When the head of a ball-court training machine is carried, fingers come close to its pan gears from below. This piece closes them off. Positions are from the pan axis, x forward; depths are from the underside of the head's base plate.

- Gear on the axis: 107 mm across, depth 6 to 14.
- Pinion at x −63: 23 mm across, reaching to depth 19.5.
- Four posts with M3 threads end at depth 20, at (30, ±53) and (−70, ±40).
- An axle 39 mm across stands on the pan axis, and the cover goes on over it from below.
- Round the gears, screw heads and nuts stand up to 2.2 mm out of the base plate.
- Room: x −140 to 80, y ±72, depth 22.5.
- Load: a hand's push. Dry halls.
- 2,000 a year, and it should weigh little.

Nothing loads this cover but a hand, so it is drawn in thin sheet: 1.2 mm 5052 aluminium, laser-cut, bent to a shallow tray and powder-coated. A moulding would need its own tool for a plain box.

The floor lies on the posts at depth 20 and ends at 21.2, inside the room and half a millimetre clear of the pinion. That gap sets the sheet's thickness: taken as a disc that rests on a circle of 40 mm radius, the posts' distance from the pinion, the floor bows under a hand's 50 N by 0.53 × 50 × 40² / (70,000 × 1.2³) = 0.35 mm, and stays off the pinion. A 0.91 mm sheet would save some 0.02 kg, but it would bow by 0.8 mm and rub. A 41 mm hole leaves 1 mm all round the axle as the tray goes on. Four 3.4 mm holes take the M3 screws.

The tray is 143 by 124 mm. That leaves more than 4 mm between its walls and the gear or pinion. The walls are 18 mm high over all, so their edges stop 3.2 mm short of the base plate. Some screw heads lie right above the edges and stand out 2.2 mm, so a taller wall would soon foul them.

The corners stay open, so each wall is one simple bend.

CAD program (build123d, mm):

```python
"""Gear cover. x and y are from the pan axis; z runs up from the floor's underside, which lies at depth 21.2 under the base plate."""

from build123d import *

CLEAR = {3: 3.4, 4: 4.5, 5: 5.5, 6: 6.6}  # clearance holes
SOCKET_D = 39
TRAY_X = (-84, 59)
TRAY_Y = 62
TRAY_H = 18
TRAY_T = 1.2  # a hand's push doesn't bow it onto the pinion
TRAY_POSTS = ((30, 53), (30, -53), (-70, 40), (-70, -40))
UP = (0, 0, 1)
FORE, AFT = (1, 0, 0), (-1, 0, 0)


def outline(points, radius=0):
    """A polygon with its corners rounded; a third number gives a corner its own radius."""
    with BuildSketch(mode=Mode.PRIVATE) as sketch:
        with BuildLine():
            Polyline([p[:2] for p in points], close=True)
        make_face()
        for point in points:
            if corner := point[2] if len(point) > 2 else radius:
                fillet(sketch.vertices().sort_by_distance((*point[:2], 0))[0], corner)
    face = sketch.face()
    return face if face.normal_at().Z > 0 else -face


def knee(start, end, back, out, t, radius, root=2):
    """A right-angle bend in sheet. start to end is its outer corner, back and out are the ways of its legs; root is flat on the first."""
    start, end, back, out = Vector(start), Vector(end), Vector(back), Vector(out)
    reach = radius + t
    with BuildSketch(mode=Mode.PRIVATE) as section:
        with Locations((reach, reach)):
            Circle(reach)
            Circle(radius, mode=Mode.SUBTRACT)
        Rectangle(reach, reach, align=Align.MIN, mode=Mode.INTERSECT)
        with Locations((reach, 0)):
            Rectangle(root, t, align=Align.MIN)
    add(Solid.extrude(Plane(start, x_dir=back, z_dir=back.cross(out)) * section.face(), end - start))


def flange(start, end, back, out, t, radius, height):
    """A bend with a plain leg, height over all."""
    knee(start, end, back, out, t, radius)
    run = Vector(end) - Vector(start)
    plane = Plane(start, x_dir=run, z_dir=run.cross(Vector(out)))
    leg = outline([(0, radius + t), (run.length, radius + t), (run.length, height, 2), (0, height, 2)])
    add(Solid.extrude(plane * leg, Vector(back) * t))


def oblong(x0, x1, y0, y1, radius=0):
    return outline([(x0, y0), (x1, y0), (x1, y1), (x0, y1)], radius)


inset, (x0, x1) = 2 * TRAY_T + 2, TRAY_X
with BuildPart() as tray:
    with BuildSketch():
        add(oblong(x0 + inset, x1 - inset, inset - TRAY_Y, TRAY_Y - inset))
        Circle(SOCKET_D / 2 + 1, mode=Mode.SUBTRACT)
        with Locations(*TRAY_POSTS):
            Circle(CLEAR[3] / 2, mode=Mode.SUBTRACT)
    extrude(amount=TRAY_T)
    for s in (1, -1):
        flange((x0 + inset + 1, s * TRAY_Y, 0), (x1 - inset - 1, s * TRAY_Y, 0), (0, -s, 0), UP, TRAY_T, TRAY_T, TRAY_H)
    for x, back in ((x0, FORE), (x1, AFT)):
        flange((x, inset + 1 - TRAY_Y, 0), (x, TRAY_Y - inset - 1, 0), back, UP, TRAY_T, TRAY_T, TRAY_H)

result = tray.part
```
